An open fan wheel loses air over the tips of its vanes. This ring closes the wheel from above in a robot vacuum's fan.

- Wheel: ABS, 54 mm across, nine vanes. Their tops are flat and form the datum plane, up positive; their inner ends lie there on a circle of 11.9 mm radius.
- Fan cover: underside 2 mm above the datum, 1.7 mm thick, but about 3.2 mm round its inlet hole, which is 24 mm across on the axis. Nothing may touch it.
- 20,000 rpm from a 20 W motor, driven by the wheel, well centred and fixed for life.
- About 2,000 Pa between the outside of the wheel and the inlet; little air may leak back.
- Fine dust.
- 30,000 a year.

At 20,000 rpm the rim moves at 57 m/s, so weight and centring count. The stress in a thin spinning ring is about 1,050 x 57² = 3.4 MPa, so plain ABS serves, and it welds to the wheel's ABS vanes.

The disc is 54 mm across, like the wheel, and 1.2 mm thick, which leaves 0.8 mm under the cover. A collar below it, 0.8 mm deep and 23.6 mm across, drops inside the vanes' inner ends and centres the disc for the weld, but only to 0.1 mm, which is its play there. The disc weighs 2.7 g, and 0.1 mm off the axis it pulls at the shaft with 0.0027 x 0.0001 x 2,094² = 1.2 N, over 40 times its weight. That is not well centred, so each wheel must be balanced after the weld, by milling a little off the disc's top near the rim: 11 mg at a radius of 25 mm makes up for 0.1 mm.

The vanes' tops are flat, and a flat underside on them would give an ultrasonic weld nothing to start on, so that its hold would vary from wheel to wheel. The underside therefore has three round ridges, 30, 40 and 50 mm across, each 0.3 mm high and 0.6 mm wide at its foot with a sharp crest. They cross all nine vanes and melt there. Until then they hold the disc 0.3 mm up, with 0.5 mm of the collar already inside the vanes to centre it.

Above, a neck 23.4 mm across rises 1 mm into the cover's hole. At 23 mm, the 0.5 mm ring of air round it would have only about a tenth of the area of the 20.8 mm bore, but the full 2,000 Pa drives air through it, at √(2 x 2,000 / 1.2) = 58 m/s. With a flow coefficient of 0.6, its 37 mm² would let 1.3 l/s back. If half of the motor's 20 W reaches the air, the wheel moves 10 / 2,000 = 5 l/s, so about a quarter would go round again, and that is too much. The neck of 23.4 mm leaves a ring of 0.3 mm and 22 mm² and cuts the leak to 0.8 l/s, about 15%. Any tighter, it could touch; the first fans must show that it runs clear.

All steps are round and drafted from the disc's faces, so a two-part mould makes it without slides.

CAD program (FreeCAD, mm):

```python
"""Impeller shroud. The datum, the tops of the wheel's vanes, lies at z = 45."""

import math

import FreeCAD as App
import Part
from FreeCAD import Vector

DRAFT = 1
VOLUTE_TOP = 47
IMPELLER_R = 27
EYE_R = 12
VANE_HIGH = 45


def pegs(spots, d, z0, z1, draft=DRAFT):
    """Round bosses or cores, d across at z0, that narrow by their draft toward z1."""
    height = abs(z1 - z0)
    end_r = d / 2 - height * math.tan(math.radians(draft))
    axis = Vector(0, 0, 1 if z1 > z0 else -1)
    return [Part.makeCone(d / 2, end_r, height, Vector(x, y, z0), axis) for x, y in spots]


def bores(spots, d, z0, z1):
    return [Part.makeCylinder(d / 2, z1 - z0, Vector(x, y, z0)) for x, y in spots]


solids = pegs([(0, 0)], 2 * IMPELLER_R, VANE_HIGH, VANE_HIGH + 1.2)
solids += pegs([(0, 0)], 2 * EYE_R - 0.6, VANE_HIGH + 1.2, VOLUTE_TOP + 1)  # neck in the cover's inlet, 0.3 clear all round
solids += pegs([(0, 0)], 2 * EYE_R - 0.4, VANE_HIGH, VANE_HIGH - 0.8)  # centres it in the vanes for the weld
for r in (15, 20, 25):  # ridges that start the weld, and melt where they cross the vanes
    ridge = Part.makePolygon([
        Vector(r - 0.3, 0, VANE_HIGH),
        Vector(r, 0, VANE_HIGH - 0.3),
        Vector(r + 0.3, 0, VANE_HIGH),
        Vector(r - 0.3, 0, VANE_HIGH),
    ])
    solids.append(Part.Face(ridge).revolve(Vector(0, 0, 0), Vector(0, 0, 1), 360))

shroud = solids[0].multiFuse(solids[1:]).removeSplitter()
shroud = shroud.cut(bores([(0, 0)], 2 * EYE_R - 3.2, VANE_HIGH - 0.8, VOLUTE_TOP + 1))

result = shroud.removeSplitter()
Part.show(result)
```
